We need the short centre member in the foot of a stand. It runs forward along the floor from a mast and steadies two splayed floor legs through their braces.

Datum: the floor and the mast's front face. That face is 40 mm wide, with a slot up its middle that takes M8 button heads; key holes pass through the mast 20 and 60 mm up. A brace 80 mm tall lands on each side of your part, 20 mm from the centreline, between 229 and 275 mm ahead of the mast. A tie plate lies on top, 80 mm above the floor, with one M8 screw 260 mm ahead of the mast. A bought cap closes the free end.

Worst load: 160 N m at the mast face, lifting the far end. Indoors, damp air. 12 a year.

The neighbours ask for a straight bar 40 mm wide and 80 mm tall with fixings on its end and top. Standard 40 x 80 slot profile in 6063-T6 gives both with a saw cut and two threads, so nothing needs welding or milling.

It stands on its narrow side. Under 160 N m the joint opens at the bottom, and the lower core screw pulls 60 mm below the top edge: 160 / 0.06 = 2.7 kN. Lying flat, both screws would sit 20 mm from the edge and share 8 kN.

Both cores are tapped M8, 20 mm deep, at the mast end only. The screw heads slide into the mast's slot and are tightened through its key holes. The tie plate's screw goes into a nut in the top slot, so no cross hole is needed.

The length is 280 mm: the braces end at 275 mm, and 5 mm remains beyond them.

CAD program (build123d, mm):

```python
"""Beam. It is drawn about its own axis: z = 0 is the mast's front face, z runs forward, and y is upright, with the floor 40 from the axis. Either way up is the same."""

import functools
import math
from collections import namedtuple
from build123d import *

LEFT, RIGHT = SIDES = (-1, 1)
MODULE, CORE_D, CORNER_R, SKIN = 40, 6.8, 4, 3
SLOT = [(4.1, 0), (4.1, 4.5), (10, 4.5), (10, 8), (5.8, 12.2)]  # half a slot: across and depth
CORE_THREAD = 20
ACCESS_D = 7
CAP_T = 3
SPLICE_Z = 1068
BOOM_Z = 2040
BOOM_LENGTH = 575
MAST_TOP = BOOM_Z + 2 * MODULE
LEG_ANGLE, LEG_ROOT, LEG_LENGTH, BEAM_LENGTH, BRACE_X = 30, (-51, 42), 1050, 280, -292
CAGE_LENGTH = 420
CAGE_WIDTH = 280
CAGE_H = 880
POST_Y = (CAGE_WIDTH - MODULE) / 2
BARREL, BARREL_AT, BARREL_PLAY, CORE_CLEAR = (14, 20), 18, 0.2, (8.5, 32)  # the side bars' screws go into barrel nuts
SHEAVE_Z = 2022
CLEAT_Z = 1425
FITTING_HOLES = 44
RIVET_NUT = (6, 10, 6.9, 0.5)  # M4 with a reduced head: body, its length, head, its height


def polar(radius, degrees):
    return radius * math.cos(math.radians(degrees)), radius * math.sin(math.radians(degrees))


def beyond(plane, start=0):
    """All that lies more than start above a plane."""
    return Solid.make_box(900, 900, 600, Plane(plane.from_local_coords((-450, -450, start)), plane.x_dir, plane.z_dir))


def aim(at, z, x=None):
    """A place with its z along one way, and its x as near to another as may be."""
    z = Vector(z).normalized()
    x = Vector(x or ((0, 0, 1) if abs(z.Z) < 0.95 else (1, 0, 0)))
    return Plane(Vector(at), x - z * x.dot(z), z).location


def round_bar(d, start, end, mode=Mode.ADD):
    with Locations((0, 0, (start + end) / 2)):
        Cylinder(d / 2, abs(end - start), mode=mode)


def hole(d, start, end):
    round_bar(d, start, end, Mode.SUBTRACT)


Bar = namedtuple("Bar", "modules length tapped cross mitre", defaults=((), (), 0))  # cross holes: start, way, diameter, depth
SIDE_BAR = CAGE_LENGTH - 2 * MODULE
BARREL_ZS = BARREL_AT, SIDE_BAR - BARREL_AT
BARREL_HOLES = [*[((0, MODULE / 2, z), (0, -1, 0), BARREL[0] + BARREL_PLAY, (MODULE + BARREL[1]) / 2) for z in BARREL_ZS],
                ((0, 0, 0), (0, 0, 1), *CORE_CLEAR), ((0, 0, SIDE_BAR), (0, 0, -1), *CORE_CLEAR)]
CORNER_HOLES = [((MODULE / 2 * (k == 0), MODULE / 2 * (k == 1), z), (-(k == 0), -(k == 1), 0), ACCESS_D, MODULE) for k in (0, 1) for z in (MODULE / 2, CAGE_H - CAP_T - MODULE / 2)]
LEG_WAY = Vector(-polar(1, LEG_ANGLE)[0], polar(1, LEG_ANGLE)[1], 0)
BRACE_WAY = Vector(LEG_WAY.Y, -LEG_WAY.X, 0)
BRACE_LENGTH = (Vector(*LEG_ROOT, 0) - Vector(BRACE_X, MODULE / 2, 0)).dot(BRACE_WAY)
BRACE_ALONG = (Vector(BRACE_X, MODULE / 2, 0) - Vector(*LEG_ROOT, 0)).dot(LEG_WAY)
FITTING_ZS = [z + way * FITTING_HOLES / 2 for z in (CLEAT_Z, SHEAVE_Z) for way in SIDES]
BARS = {"Lower mast": Bar((1, 2), SPLICE_Z, (), [((0, MODULE, z), (0, -1, 0), ACCESS_D, 2 * MODULE) for z in (MODULE / 2, 1.5 * MODULE)]),
        "Upper mast": Bar((1, 2), MAST_TOP - SPLICE_Z, (), [*[((0, MODULE, BOOM_Z - SPLICE_Z + z), (0, -1, 0), ACCESS_D, 2 * MODULE) for z in (MODULE / 2, 1.5 * MODULE)],
                                                           *[((MODULE / 2, 0, z - SPLICE_Z), (-1, 0, 0), RIVET_NUT[0], 8) for z in FITTING_ZS]]),
        "Boom": Bar((1, 2), BOOM_LENGTH, (0,)), "Beam": Bar((1, 2), BEAM_LENGTH, (0,)),
        "Floor leg": Bar((1, 2), LEG_LENGTH, (0,), [((MODULE / 2, way * MODULE / 2, BRACE_ALONG), (-1, 0, 0), ACCESS_D, MODULE) for way in SIDES]),
        "Brace": Bar((1, 2), BRACE_LENGTH, (0,), (), LEG_ANGLE), "Column": Bar((2, 4), CAGE_H - CAP_T), "Post": Bar((1, 1), CAGE_H - CAP_T, (), CORNER_HOLES),
        "Side bar": Bar((1, 1), SIDE_BAR, (), BARREL_HOLES), "Rear bar": Bar((1, 1), CAGE_WIDTH - 2 * MODULE, (0, 1)),
        "Front bar": Bar((1, 1), POST_Y - 1.5 * MODULE, (), [((0, 0, 0), (0, 0, 1), 8.5, POST_Y - 1.5 * MODULE)])}


def cores(modules):
    nx, ny = modules
    return [((i - (nx - 1) / 2) * MODULE, (j - (ny - 1) / 2) * MODULE) for i in range(nx) for j in range(ny)]


def slot_outline(half):
    return [(u, -depth) for u, depth in half] + [(-u, -depth) for u, depth in half[::-1]]


@functools.cache
def profile(modules):
    w, h = (n * MODULE for n in modules)
    with BuildSketch() as section:
        RectangleRounded(w, h, CORNER_R)
        mouths = [Pos(x, y) * Rot(0, 0, turn) * Pos(0, MODULE / 2) for x, y in cores(modules) for turn in (0, 90, 180, 270)]
        with Locations(*[m for m in mouths if max(abs(m.position.X) - w / 2, abs(m.position.Y) - h / 2) > -1]):
            Polygon(*slot_outline(SLOT)[::-1], align=None, mode=Mode.SUBTRACT)
        with Locations(*cores(modules)):
            Circle(CORE_D / 2, mode=Mode.SUBTRACT)
        with GridLocations(w - 10, h - 10, 2, 2):
            Rectangle(5.5, 5.5, mode=Mode.SUBTRACT)
        if modules[1] > 1:
            with GridLocations(0, MODULE, 1, modules[1] - 1):
                Rectangle(w - 2 * SKIN, 15, mode=Mode.SUBTRACT)
                Rectangle(w - 28, 27, mode=Mode.SUBTRACT)
        if modules[0] > 1:
            Rectangle(15, h - 2 * SKIN, mode=Mode.SUBTRACT)
            Rectangle(27, h - 28, mode=Mode.SUBTRACT)
    return section.sketch


name = "Beam"

modules, length, ends, cross, mitre = BARS[name]
with BuildPart() as piece:
    extrude(profile(modules), amount=length + (MODULE if mitre else 0))
    if mitre:
        add(beyond(Plane(Pos(0, 0, length) * Rot(0, -mitre, 0))), mode=Mode.SUBTRACT)
    for end in ends:
        with Locations(*cores(modules)):
            hole(8, end * length, abs(end * length - CORE_THREAD))
    for start, way, d, depth in cross:
        with Locations(aim(start, way)):
            hole(d, 0, depth)

result = piece.part
```
